Design the chassis of a bench lamp supply, 200 a year. The unit weighs 17.5 kg. Origin: case centre, z from the bench, mm.

- End frames: spigots 244 wide, undersides at z 10.5, shoulders at y ±187.5; M4 countersunk screws in both sides, y ±180.5, z 42 and 66.
- Cover: 251 inside, air slots above z 88; M4, both sides, y 0, ±162, z 30.
- Feet: M4, 180x320.
- Transformer: M5, 100x109 about (33,-17).
- Choke: M4, 56x56 about (-85.5,-38).
- Heat sink: M4, 112x66 about (22,115).
- Shunt: M3, (-59.3,102.15), (-80.7,141.85).
- Control board: M3, x -100, -10, 80, y -160, -90, 7.5 above the floor.
- Capacitor straps: M4, left side, z 58, y 89.25, 149.
- Earths: M4, (102,-135), (102,-100), (102,95), (102,135), (-92,92).
- Looms, tied along y: floor (-48,-40), (-48,14), (-48,70), (-48,125); right side, (y,z): (-115,46), (-15,46), (60,46), (88,64).

No opening may admit a 12 mm finger.

The chassis must carry heavy iron and join both end frames. I punch it from 2.5 mm 5052-H32, fold it to a U and powder-coat it, with the earth points masked.

- **Fit:** it is 245 mm wide inside, with its floor at z 10. That leaves 0.5 mm beside and below the spigots for scatter in the bends and for paint. At 374.2 mm long it clears each shoulder by 0.4 mm.
- **Walls:** they end at z 76, 10 mm above the upper frame screws and 12 mm below the air slots. They also stiffen the floor between the feet.
- **Countersinks:** the cover passes 0.5 mm outside the walls, so the frame screws must sit flush. A DIN 965 M4 head is 7.5 mm wide and 2.2 mm high, of which the cone is only 1.75. In a countersink of its own width up to 0.45 mm would stand proud and, with paint, could scrape the cover. The countersinks are therefore 8.6 mm wide, which takes 2.05 mm of the sheet's 2.5.
- **Threads:** M5 would get 2.5 / 0.8 = 3 turns in the sheet. All round holes but the frame screws' therefore suit pressed-in nuts, studs and standoffs.
- **Cable ties:** eight bridges, 5 mm wide, are raised from the sheet with 2 mm clear beneath. Their openings are too narrow for a finger. Each is 34 mm long with 13 mm ramps, which stretches the strip by 1.5 mm, or 4.5%; 5052-H32 is only sure of about 7%. At the same height, 45° ramps would stretch a 26 mm strip by 3.7 mm, or 14%, and be likely to tear it.

The model, in CadQuery:

```python
"""Tray."""

from math import copysign, radians, tan
import cadquery as cq

HEIGHT = 152
DEPTH = 419
CLEAR = {3: 3.4, 4: 4.5, 5: 5.5, 6: 6.6}
CLINCH = {3: (4.2, 6.3, 1.5), 4: (5.4, 7.9, 2), 5: (6.4, 8.7, 2)}  # shank, body, height
COUNTERSINK = 8.6  # sinks the whole M4 head, with the rim above its cone
STANDOFF_D = 4.2
STUD_D = 4


def corners(wide, high, at=(0, 0)):
    return [(at[0] + i * wide / 2, at[1] + j * high / 2) for i in (-1, 1) for j in (-1, 1)]


BEZEL_H = 146
BEZEL_DEPTH = 22
SPIGOT, SPIGOT_L = (244, 137, 5), 14
MID_Z, SHOULDER_Y = HEIGHT - BEZEL_H / 2, DEPTH / 2 - BEZEL_DEPTH
CASE_L = 2 * SHOULDER_Y - 0.8
CASE_PLAY = 0.5  # between spigot, tray and cover, for the bends' scatter and the powder coat
TRAY_T, TRAY_R, TRAY_EDGE_Z = 2.5, 3, 76
FLOOR, WALL_X = MID_Z - SPIGOT[1] / 2 - CASE_PLAY, SPIGOT[0] / 2 + CASE_PLAY
TRAY_W = 2 * (WALL_X + TRAY_T)
COVER_SCREWS = [(y, 30) for y in (-162, 0, 162)]  # y, z
BEZEL_SCREW_Z = (42, 66)
BEZEL_SCREWS = [(end * (SHOULDER_Y - SPIGOT_L / 2), z) for end in (-1, 1) for z in BEZEL_SCREW_Z]
FEET = corners(180, 320)
TIE_BRIDGE = (34, 5, 4.5)
TIE_SLOPE = 19  # degrees: ramps 13 long, which stretch the strip by 4.5%
FLOOR_TIES = [(-48, y) for y in (-40, 14, 70, 125)]
MAINS_TIES, PRIMARY_TIE = [(y, 46) for y in (-115, -15, 60)], (88, 64)  # y, z
WALL_TIES = [*MAINS_TIES, PRIMARY_TIE]
FLOOR_EARTHS = [(102, y) for y in (95, -135, 135, -100)] + [(-92, 92)]  # inlet, both plates, cover, lamp circuit
FAN_AT = (-22, -21)
MAINS = dict(tongue=50, stack=68, screw=5, foot=28)
CHOKE = dict(tongue=28, stack=30, screw=4, foot=19)
MAINS_PLACE = cq.Location((33, -17, 0))
CHOKE_PLACE = cq.Location((-85.5, -38, 0), (0, 0, 1), 90)
SINK_AT = (-FAN_AT[0], 115)
SINK = (100, 90, 60)
SINK_FOOT = 12
SINK_FEET = corners(SINK[0] + SINK_FOOT, 66, SINK_AT)
RESERVOIR = dict(d=63.5, y=48)
SMOOTHING = dict(d=35, y=122)
CLAMP_HOLE = 9.5
CLAMP_Z = 58
SHUNT_AT = (-70, 122)
SHUNT_HOLES = [(10.7, -19.85), (-10.7, 19.85)]
CONTROL_AT = (-10, -125)
CONTROL_POSTS = [(x, y) for x in (-90, 0, 90) for y in (-35, 35)]


def core_feet(core, place):
    feet = corners(2 * core["tongue"], core["stack"] + 2 * core["foot"] - 3 * core["screw"])
    return [(place * cq.Location((x, y, 0))).toTuple()[0][:2] for x, y in feet]


CLAMP_STUDS = [(can["y"] + can["d"] / 2 + CLAMP_HOLE, CLAMP_Z) for can in (RESERVOIR, SMOOTHING)]
FLOOR_NUTS = {3: [(SHUNT_AT[0] + x, SHUNT_AT[1] + y) for x, y in SHUNT_HOLES],
              5: core_feet(MAINS, MAINS_PLACE),
              4: SINK_FEET + core_feet(CHOKE, CHOKE_PLACE)}


def channel(wide, web_z, edge_z, thick, radius):
    """A sheet folded to a U along the case, with the outside of its web at web_z."""
    inside = (
        cq.Workplane(origin=(0, 0, web_z + thick))
        .box(wide - 2 * thick, CASE_L, edge_z - web_z - thick, centered=(True, True, False))
        .edges("|Y and <Z").fillet(radius)
    )
    return (
        cq.Workplane(origin=(0, 0, web_z))
        .box(wide, CASE_L, edge_z - web_z, centered=(True, True, False))
        .edges("|Y and <Z").fillet(radius + thick)
        .cut(inside)
    )


def floor_holes():
    """Diameter, x and y of each hole in the tray's floor."""
    nuts = [(CLINCH[m][0], x, y) for m, places in FLOOR_NUTS.items() for x, y in places]
    posts = [(STANDOFF_D, CONTROL_AT[0] + x, CONTROL_AT[1] + y) for x, y in CONTROL_POSTS]
    return nuts + posts + [(CLINCH[4][0], *foot) for foot in FEET] + [(STUD_D, *at) for at in FLOOR_EARTHS]


long, wide, high = TIE_BRIDGE
ramp = high / tan(radians(TIE_SLOPE))
middle = [(-long / 2, 0), (ramp - long / 2, high), (long / 2 - ramp, high), (long / 2, 0)]
mitre = TRAY_T / 2 * tan(radians(TIE_SLOPE / 2))
bridge = (
    cq.Workplane("XZ")
    .polyline([
        *[(x - copysign(mitre, x), z - TRAY_T) for x, z in middle], (long / 2 + mitre, -TRAY_T),
        *[(x + copysign(mitre, x), z) for x, z in reversed(middle)], (-long / 2 - mitre, -TRAY_T),
    ])
    .close()
    .extrude(wide / 2, both=True)
)
slot = cq.Workplane(origin=(0, 0, -TRAY_T)).box(long, wide, TRAY_T, centered=(True, True, False))

deck = cq.Workplane("XY", origin=(0, 0, FLOOR))
right = cq.Workplane("YZ", origin=(TRAY_W / 2, 0, 0))  # local y, z
left = cq.Workplane("ZY", origin=(-TRAY_W / 2, 0, 0))  # local z, y

tray = channel(TRAY_W, FLOOR - TRAY_T, TRAY_EDGE_Z, TRAY_T, TRAY_R)
for d, x, y in floor_holes():
    tray = tray.copyWorkplane(deck).pushPoints([(x, y)]).hole(d, TRAY_T)
tray = (
    tray
    .copyWorkplane(right).pushPoints(COVER_SCREWS).hole(CLINCH[4][0])
    .copyWorkplane(left).pushPoints([(z, y) for y, z in CLAMP_STUDS]).hole(STUD_D, TRAY_T)
    .copyWorkplane(right).pushPoints(BEZEL_SCREWS).cskHole(CLEAR[4], COUNTERSINK, 90, TRAY_T)
    .copyWorkplane(left).pushPoints([(z, y) for y, z in BEZEL_SCREWS]).cskHole(CLEAR[4], COUNTERSINK, 90, TRAY_T)
)

ties = [cq.Plane((x, y, FLOOR), (0, 1, 0), (0, 0, 1)) for x, y in FLOOR_TIES]
ties += [cq.Plane((WALL_X, y, z), (0, 1, 0), (-1, 0, 0)) for y, z in WALL_TIES]
for tie in ties:
    place = cq.Location(tie)
    tray = tray.cut(slot.val().moved(place)).union(bridge.val().moved(place))

result = tray
```
